We need the top layer of a slim servo's case, which covers the gears, holds three bronze bushes and hangs the servo in its frame. Z counts from the servo's bottom, X from the case's centre; all axes lie on the mid-plane. Outline 30 x 10 mm, R1, Z 22 to 30.

- Frame: M2.5 screws across the thickness at X ±18, Z 26; lugs 2 thick, on mid-plane.
- Bushes, pressed in (outside to h6 x length, lower face): 2.02 x 2 at X -2.5, Z 24.2; 2.52 x 1.55 at X 2.75, Z 28.1; 7.03 x 1.55 at X 8.5, Z 28.1.
- Gears: 3.26 across at X -2.5, up to Z 24.1; 8.32 at X 2.75, up to Z 24; 3.89 there and 8.71 at X 8.5, up to Z 28.
- A 4.98 spline leaves at X 8.5.
- Layer below: lip 8.54 wide, round end centred at X -8.5, and crescent tongue, 4.94 outside, at X 11.7, both 0.9 high.
- Four M1.4 screws, heads 2.3 x 0.9, seated at Z 28.6, X ±13.5, Y ±3.5.

Stall puts up to 490 N sideways on the largest bush and 180 N across one lug. Yearly need: 3,000.

The bush seats fix the gears' centres, so I mill this from 6061-T6 bar and cut all three seats from the gear side in one clamping, to H7.

The gear room has two heights. Its low part, 8.6 across, leaves walls of 0.7. Over the output gear it must be 9 across, which leaves 0.5, the thinnest wall beside the gears. The large bush sits higher, where the metal round it is 1.5 thick toward the broad faces, 1.2 toward the screw heads' recesses and 1.0 toward the next bush. Each bush stands 0.1 out of the ceiling, so that gears rub on bronze and not on aluminium.

The ears are part of the block, 2 thick and the full 8 high. The worst pull, 180 N across one of them and 3 mm out from the case, bends it to 180 x 3 / 5.33 = 100 MPa. Their roots have a 0.5 radius.

The screw heads sit in recesses open at the corners, easy to mill and to reach. A round pocket over the motor end only saves weight.

CAD program (build123d, mm):

```python
"""Top case."""

import math
from typing import NamedTuple
from build123d import *

CASE_L, CASE_T, CASE_H, CASE_R = 30, 10, 30, 1
TOP_SEAM = 22
TOP_CHAMFER = 0.3
EAR_SPAN, EAR_T, EAR_R, EAR_ROOT_R = 42, 2, 1.2, 0.5
EAR_HOLE_PITCH, EAR_HOLE_Z, EAR_HOLE_D = 36, 26, 3.2
SCREW_PITCH_X, SCREW_PITCH_Y = 27, 7
RECESS_X, RECESS_Y, RECESS_R, RECESS_Z = 12.1, 2.2, 1.2, 28.6
SCREW_CLEAR_D = 1.6
OUTPUT_X = 8.5
LAST_CENTRES = 5.75
CENTRES = 5.25
PIN_B_X = OUTPUT_X - LAST_CENTRES
PIN_A_X = PIN_B_X - CENTRES
MODULE = 0.3
PRESSURE_ANGLE = 25
PINION_BACKLASH, WHEEL_BACKLASH = 0.006, 0.034  # off each gear's teeth: room for the run-out of hardened, unground gears


class Teeth(NamedTuple):
    count: int
    shift: float
    tip_d: float
    backlash: float = PINION_BACKLASH

    @property
    def root_d(self):
        return MODULE * (self.count - 2.5 + 2 * self.shift)


class Gear(NamedTuple):
    teeth: Teeth
    bore: float
    z: float
    width: float


def involute(angle):
    return math.tan(angle) - angle


def mate(pinion, count, centres, tip_d):
    """The wheel's teeth, with the shift that meshes them with the pinion at that distance."""
    alpha, both = math.radians(PRESSURE_ANGLE), pinion.count + count
    working = math.acos(MODULE * both / 2 * math.cos(alpha) / centres)
    return Teeth(count, (involute(working) - involute(alpha)) * both / 2 / math.tan(alpha) - pinion.shift, tip_d, WHEEL_BACKLASH)


EIGHT = Teeth(8, 0.65, 3.26)
NINE = Teeth(9, 0.65, 3.57)
TEN = Teeth(10, 0.65, 3.89)
LOW_DECK_Z = 19.3
SHIM_T = 0.1
STAND_OUT = 0.1
WHEEL_GAP = 0.2
END_PLAY = 0.1
FACES = (0.5, 0.5, 0.8, 2.1, 3.8)  # widths of the four wheels and the output gear, which lie one above the other
LEVELS = [round(LOW_DECK_Z + SHIM_T + STAND_OUT + sum(FACES[:k]) + k * WHEEL_GAP, 2) for k in range(len(FACES))]
PIN_A_BORE = 1.2
PIN_B_BORE = 1.5
OUTPUT_GEAR = Gear(mate(TEN, 28, LAST_CENTRES, 8.71), 0, LEVELS[4], FACES[4])
OUTPUT_GEAR_TOP_Z = OUTPUT_GEAR.z + OUTPUT_GEAR.width
PINIONS = {
    1: Gear(EIGHT, PIN_A_BORE, LEVELS[0] - STAND_OUT, LEVELS[2] - LEVELS[0]),
    2: Gear(NINE, PIN_B_BORE, LEVELS[1] - STAND_OUT, LEVELS[3] - LEVELS[1]),
    3: Gear(EIGHT, PIN_A_BORE, LEVELS[2] - STAND_OUT, LEVELS[4] - LEVELS[2]),
    4: Gear(TEN, PIN_B_BORE, LEVELS[3] - STAND_OUT, OUTPUT_GEAR_TOP_Z + STAND_OUT - LEVELS[3]),
}
OUTPUT_BORE, BUSH_CLOSURE = 5, 0.02  # the output bush is reamed over by what its bore closes as it is pressed in
PIN_BUSH_A, PIN_BUSH_B, OUTPUT_BUSH = (PIN_A_BORE, 2, 2), (PIN_B_BORE, 2.5, 1.55), (OUTPUT_BORE + BUSH_CLOSURE, 7, 1.55)
LOW_BUSH_Z, HIGH_BUSH_Z = (PINIONS[n].z + PINIONS[n].width + END_PLAY for n in (3, 4))
BUSHES = [(PIN_A_X, LOW_BUSH_Z, PIN_BUSH_A), (PIN_B_X, HIGH_BUSH_Z, PIN_BUSH_B), (OUTPUT_X, HIGH_BUSH_Z, OUTPUT_BUSH)]
RELIEF_Z = HIGH_BUSH_Z + OUTPUT_BUSH[2]
LEAD_IN = 0.3
HALF_LEAD_IN = 0.15
GEAR_ROOM_R, GEAR_ROOM_X, PINION_ROOM_R, OUTPUT_ROOM_D = 4.3, -8.5, 2.2, 9
LOW_CEILING_Z, HIGH_CEILING_Z = LOW_BUSH_Z + STAND_OUT, HIGH_BUSH_Z + STAND_OUT
LIGHTENING_D, LIGHTENING_Z, SPLINE_HOLE_D = 8, 29.2, 5.6
TONGUE_X = 11.7
TONGUE_D = 5
TONGUE_SOCKET_DEPTH = 1
UP = (Align.CENTER, Align.CENTER, Align.MIN)
DOWN = (Align.CENTER, Align.CENTER, Align.MAX)
SCREWS = [(sx * SCREW_PITCH_X / 2, sy * SCREW_PITCH_Y / 2) for sx in (-1, 1) for sy in (-1, 1)]


def level(z):
    return Plane.XY.offset(z)


def obround(x0, x1, r):
    """Round-ended room along X, between two centres."""
    with BuildSketch(mode=Mode.PRIVATE) as room:
        with Locations(((x0 + x1) / 2, 0)):
            SlotCenterToCenter(x1 - x0, 2 * r)
    return room.sketch


def bore(d, depth, lead_in=LEAD_IN):
    """Flat-bottomed hole with a chamfered mouth at z = 0, running down."""
    with BuildPart(mode=Mode.PRIVATE) as hole:
        Cylinder(d / 2, depth, align=DOWN)
        Cone(d / 2, d / 2 + lead_in, lead_in, align=DOWN)
    return hole.part


with BuildPart() as case:
    with BuildSketch(level(TOP_SEAM)):
        RectangleRounded(CASE_L, CASE_T, CASE_R)
        Rectangle(EAR_SPAN, EAR_T)
        roots = [v for v in vertices() if abs(abs(v.X) - CASE_L / 2) < 0.01 and abs(abs(v.Y) - EAR_T / 2) < 0.01]
        fillet(roots, EAR_ROOT_R)
    extrude(amount=CASE_H - TOP_SEAM)
    fillet([e for e in edges().filter_by(Axis.Y) if abs(e.center().X) > EAR_SPAN / 2 - 0.01], EAR_R)
    with BuildSketch(Plane.XZ):
        with Locations((0, EAR_HOLE_Z)), GridLocations(EAR_HOLE_PITCH, 0, 2, 1):
            Circle(EAR_HOLE_D / 2)
    extrude(amount=EAR_T, both=True, mode=Mode.SUBTRACT)
    # open recesses for the screw heads, and the chamfer that follows them and the long edges
    size = 2 * (CASE_L / 2 - RECESS_X)
    with BuildSketch(level(RECESS_Z)):
        with GridLocations(2 * RECESS_X + size, 2 * RECESS_Y + size, 2, 2):
            RectangleRounded(size, size, RECESS_R)
    extrude(amount=CASE_H - RECESS_Z, mode=Mode.SUBTRACT)
    chamfer([e for e in edges().group_by(Axis.Z)[-1] if abs(e.center().Y) > RECESS_Y - 0.01], TOP_CHAMFER)
    with BuildSketch(level(TOP_SEAM)):
        with Locations(SCREWS):
            Circle(SCREW_CLEAR_D / 2)
    extrude(amount=RECESS_Z - TOP_SEAM, mode=Mode.SUBTRACT)
    # gear room in two heights
    with BuildSketch(level(TOP_SEAM)):
        add(obround(GEAR_ROOM_X, OUTPUT_X, GEAR_ROOM_R))
    extrude(amount=LOW_CEILING_Z - TOP_SEAM, mode=Mode.SUBTRACT)
    chamfer(faces().sort_by(Axis.Z)[0].inner_wires().sort_by(SortBy.LENGTH)[-1].edges(), LEAD_IN)
    with BuildSketch(level(TOP_SEAM)):
        add(obround(PIN_B_X, OUTPUT_X, PINION_ROOM_R))
        with Locations((OUTPUT_X, 0)):
            Circle(OUTPUT_ROOM_D / 2)
    extrude(amount=HIGH_CEILING_Z - TOP_SEAM, mode=Mode.SUBTRACT)
    with Locations((GEAR_ROOM_X, 0, LOW_CEILING_Z)):
        Cylinder(LIGHTENING_D / 2, LIGHTENING_Z - LOW_CEILING_Z, align=UP, mode=Mode.SUBTRACT)
    # socket for the middle case's tongue, and the seats of the three bushes
    with Locations(Pos(TONGUE_X, 0, TOP_SEAM) * Rot(180, 0, 0)):
        add(bore(TONGUE_D, TONGUE_SOCKET_DEPTH), mode=Mode.SUBTRACT)
    for x, z, (_, seat, length) in BUSHES:
        with Locations(Pos(x, 0, z + STAND_OUT) * Rot(180, 0, 0)):
            add(bore(seat, length - STAND_OUT, HALF_LEAD_IN), mode=Mode.SUBTRACT)
    with Locations((OUTPUT_X, 0, RELIEF_Z)):
        Cylinder(SPLINE_HOLE_D / 2, CASE_H - RELIEF_Z, align=UP, mode=Mode.SUBTRACT)

result = case.part
```
